The last intermediate gear of a micro servo passes on up to 16.5 mN m in short stalls and turns at about 610 rpm. Heights are from its lower face, which rests on the gear below. A fixed 0.8 mm steel pin comes up its axis to 2.25 mm. Above, the cover offers a 1.33 mm bore from 4.15 mm to a floor at 5.25 mm.

It is driven from a parallel axis 3.9 mm away by a filled-PBT pinion with ten thick teeth, module 0.15 and 20°, from −0.25 to 1.25 mm. On that same axis it drives the filled-PBT output gear: 30 short teeth, module 0.2 and 25°, from 1.35 to 3.95 mm. Both meshes are greased. Yearly need: 200,000.

The centre distance settles the teeth: 42 at module 0.15 against ten, and nine at module 0.2 against 30. The small end pushes with 16.5 / 0.9 = 18 N, so this gear is moulded in glass-filled nylon, which also differs from the PBT it meets.

A bore right through would leave a sleeve with 0.29 mm of wall under the pinion's teeth over its whole length, too long and thin for us to fill in a filled grade. So the bore is blind, 2.5 mm deep, which clears the pin's tip by 0.25 mm. The upper end is solid, backs the teeth and continues as a 1.3 mm trunnion in the cover, 0.1 mm short of the floor.

The wheel is 1.1 mm thick and ends 0.25 mm under the output gear's teeth. Nine teeth need help against undercut, so they are 1.85 modules thick. Their upper ends are chamfered to let the output gear slide into mesh. Three gates lie in wells in the wheel's underside.

The part in CadQuery (millimetres):

```python
"""Gear 3."""

import math
import cadquery as cq

CAP_H = 4
BODY_H = 6.5
COVER_H = 4.2  # upper seam to shoulder
TURRET_H = 3.1
SMALL_LEAD_IN = 0.15  # on both parts where they are too thin for more: axles and their bores, the ends of teeth
DECK_DROP = 0.4  # the deck lies under the upper seam, flush with the motor's face
PIN_BOSS_H = 0.15
FINE_MODULE, OUTPUT_MODULE = 0.15, 0.2
WHEEL_TEETH = 42
LAST_PINION_TEETH = 9
FINE_FORM = (FINE_MODULE, 20, 1.8, 1.35, 0.7)
OUTPUT_FORM = (OUTPUT_MODULE, 25, 1.85, 1.25, 0.8)
BACKLASH, TIP_CLEARANCE, ROOT_FILLET = 0.1, 0.18, 0.5  # in modules; the axles' plays add to the first two
WHEEL_1_H, WHEEL_2_H, WHEEL_3_H, OUTPUT_WHEEL_H = 0.6, 0.8, 1.1, 2.6
GAP = 0.25  # between wheels that overlap; each gear stands on the end of the pinion below it
FLOAT = 0.1  # endwise, for the whole stack on each axle
GATE_WELL_D, GATE_WELL_H = 0.7, 0.15  # the gates' stubs lie below the wheels' faces
GATES, GATE_R = 3, 2.15  # in a ring, so that a wheel comes out round
PIN_D = 0.8
GEAR_PLAY = 0.03  # on the diameter, between the pin and the gear's bore
GEAR_3_BORE_H = 2.5  # blind: a longer sleeve round the pin is too thin to fill, and the solid end backs the teeth
TRUNNION_D = 1.3  # the solid end of gear 3 runs in the cover: 12 N at stall, 12 MPa
SEAT_FLOOR_T = 0.4
COVER_Z = CAP_H + BODY_H
DECK_Z = COVER_Z - DECK_DROP
GEAR_1_Z = DECK_Z + PIN_BOSS_H
GEAR_2_Z = GEAR_1_Z + WHEEL_1_H + GAP
GEAR_3_Z = GEAR_2_Z + WHEEL_2_H + GAP
OUTPUT_Z = GEAR_3_Z + WHEEL_3_H + GAP
TOP_Z = COVER_Z + COVER_H + TURRET_H


def polar(r, degrees):
    return r * math.cos(math.radians(degrees)), r * math.sin(math.radians(degrees))


def gear_outline(z, form, teeth, pinion):
    """Involute teeth with rounded roots. A pinion has a tooth on +X, a wheel has a gap there."""
    module, pressure_angle, thickness, addendum, mate_addendum = form
    if not pinion:
        thickness, addendum, mate_addendum = math.pi - thickness - BACKLASH, mate_addendum, addendum
    first = 0 if pinion else 0.5
    pitch_r = module * teeth / 2
    base_r = pitch_r * math.cos(math.radians(pressure_angle))
    tip_r, root_r = pitch_r + module * addendum, pitch_r - module * (mate_addendum + TIP_CLEARANCE)
    foot_r = max(base_r, root_r + module * ROOT_FILLET)

    def involute(r):
        angle = math.acos(min(base_r / r, 1))
        return math.tan(angle) - angle

    def flank(middle, side):
        radii = [foot_r + (tip_r - foot_r) * part for part in (0, 0.1, 0.3, 0.6, 1)]
        return [polar(r, middle + side * math.degrees(thickness / teeth + involute(pitch_r) - involute(r))) for r in radii]

    step = 360 / teeth
    outline = cq.Workplane("XY", origin=(0, 0, z)).moveTo(*flank(first * step, -1)[0])
    for k in range(teeth):
        middle = (first + k) * step
        rising, falling = flank(middle, -1), flank(middle, 1)
        if pinion:
            outline = (
                outline.threePointArc(rising[1], rising[2])
                .threePointArc(rising[3], rising[4])
                .lineTo(*falling[4])
                .threePointArc(falling[3], falling[2])
                .threePointArc(falling[1], falling[0])
            )
        else:
            outline = (
                outline.threePointArc(rising[3], rising[4])
                .lineTo(*falling[4])
                .threePointArc(falling[3], falling[0])
            )
        outline = outline.threePointArc(polar(root_r, middle + step / 2), flank(middle + step, -1)[0])
    return outline.close()


def pinion_tip_r(form, teeth):
    module, _, _, addendum, _ = form
    return module * (teeth / 2 + addendum)


def edge_break(r, z, size):
    """Ring that chamfers the top edge of a toothed shaft."""
    return (
        cq.Workplane("XZ")
        .polyline([(r - 2 * size, z + size), (r + size, z - 2 * size), (r + size, z + size)])
        .close()
        .revolve(360, (0, 0, 0), (0, 1, 0))
    )


def compound_gear(wheel_h, height, pinion_form, pinion_teeth):
    # The pinion's teeth are chamfered at the end over which the next wheel slides into mesh
    pinion = (
        gear_outline(wheel_h, pinion_form, pinion_teeth, pinion=True)
        .extrude(height - wheel_h)
        .cut(edge_break(pinion_tip_r(pinion_form, pinion_teeth), height, SMALL_LEAD_IN))
    )
    wheel = gear_outline(0, FINE_FORM, WHEEL_TEETH, pinion=False).extrude(wheel_h)
    gate_wells = (
        cq.Workplane("XY")
        .polarArray(GATE_R, 0, 360, GATES)
        .circle(GATE_WELL_D / 2)
        .extrude(GATE_WELL_H)
    )
    return wheel.union(pinion).cut(gate_wells)


def gear_bore(axle_d, depth):
    r = (axle_d + GEAR_PLAY) / 2
    return (
        cq.Workplane("XZ")
        .polyline([(0, 0), (r + SMALL_LEAD_IN, 0), (r, SMALL_LEAD_IN), (r, depth), (0, depth)])
        .close()
        .revolve(360, (0, 0, 0), (0, 1, 0))
    )


shoulder, tip = OUTPUT_Z + OUTPUT_WHEEL_H - GEAR_3_Z, TOP_Z - SEAT_FLOOR_T - FLOAT - GEAR_3_Z
trunnion = (
    cq.Workplane("XY", origin=(0, 0, shoulder))
    .circle(TRUNNION_D / 2)
    .extrude(tip - shoulder)
    .faces(">Z")
    .edges()
    .chamfer(SMALL_LEAD_IN)
)
gear = (
    compound_gear(WHEEL_3_H, shoulder, OUTPUT_FORM, LAST_PINION_TEETH)
    .union(trunnion)
    .cut(gear_bore(PIN_D, GEAR_3_BORE_H))
)

result = gear
```
